The rear of a two-bay 400 V switchboard has to be closed, and nobody can reach it once the roof is on. With the underside of the board's 2 mm floor and the middle of the centre wall as datum, three upright walls stand at -800, 0 and +800 mm, each 2 mm thick and with a flange along its rear edge. The lid's underside is 1,900 mm up; its rim hangs 28 mm below that outside the back, has a 2 mm inner bend radius, and is screwed on at ±400 mm, 1,885 mm up. A heater of 0.45 kg is fixed inside at -485 and -315 mm, 260 mm up, and its cable needs a tie beside it. All other equipment hangs on the walls or the doors. The room is dry but can be damp in winter; 200 boards are made a year.

Because the rear can't be reached later, the back is one sheet without a door, cover or joint. It carries only a 0.45 kg heater, but once welded to the floor and the three walls it keeps the tall box square.

The walls bring their own flanges, so the sheet needs no folds: it is laser-cut from 2 mm DC01, welded in and powder-coated with the board. Its 1,602 mm width reaches the outer faces of the end walls. It stands on the floor and is 1,895 mm high, which ends it 3 mm below the lid; any higher than 2 mm below, it would foul the lid's inner bend. Both sides are longer than the usual stock sheet's 1,500 mm width, so the blanks must be ordered from wider coil and cut on a laser with a 2 m wide bed.

Four 4.4 mm holes, two for the lid and two for the heater, let 5.5 mm tapping screws cut their thread in the sheet, so no nut is needed behind. Two 8 x 3 mm slots, 11 mm apart, take the heater cable's tie.

The model, in CadQuery:

```python
"""LV board back."""

import cadquery as cq


def span(size, middle=0):
    return middle - size / 2, middle + size / 2


def grid(us, vs):
    return [(u, v) for u in us for v in vs]


TAPPING_PILOT = 4.4
LV_WIDTH = 800
LV_HEIGHT = 1900
SHEET_T = 2
LID_SCREW_DOWN = 15
HEATER_Z = 260
HEATER_SCREWS = 170
TIE_SLOT = (3, 8)
TIE_PITCH = 11
HEATER_TIE_Y = 220


def tie_slots(body, y, z):
    """Two slots take a cable tie; the cable runs along y."""
    slots = (
        cq.Workplane("YZ")
        .pushPoints(grid([y], span(TIE_PITCH, z)))
        .rect(TIE_SLOT[1], TIE_SLOT[0])
        .extrude(SHEET_T)
    )
    return body.cut(slots)


def back_sheet(width, height):
    bottom, top = SHEET_T, height - 3
    sheet = (
        cq.Workplane("YZ")
        .moveTo(0, (bottom + top) / 2)
        .rect(2 * width + SHEET_T, top - bottom)
        .extrude(SHEET_T)
    )
    screws = (
        cq.Workplane("YZ")
        .pushPoints(
            grid(span(width), [height - LID_SCREW_DOWN])
            + grid(span(HEATER_SCREWS, -width / 2), [HEATER_Z])
        )
        .circle(TAPPING_PILOT / 2)
        .extrude(SHEET_T)
    )
    return sheet.cut(screws)


result = tie_slots(back_sheet(LV_WIDTH, LV_HEIGHT), HEATER_TIE_Y - LV_WIDTH / 2, HEATER_Z)
```
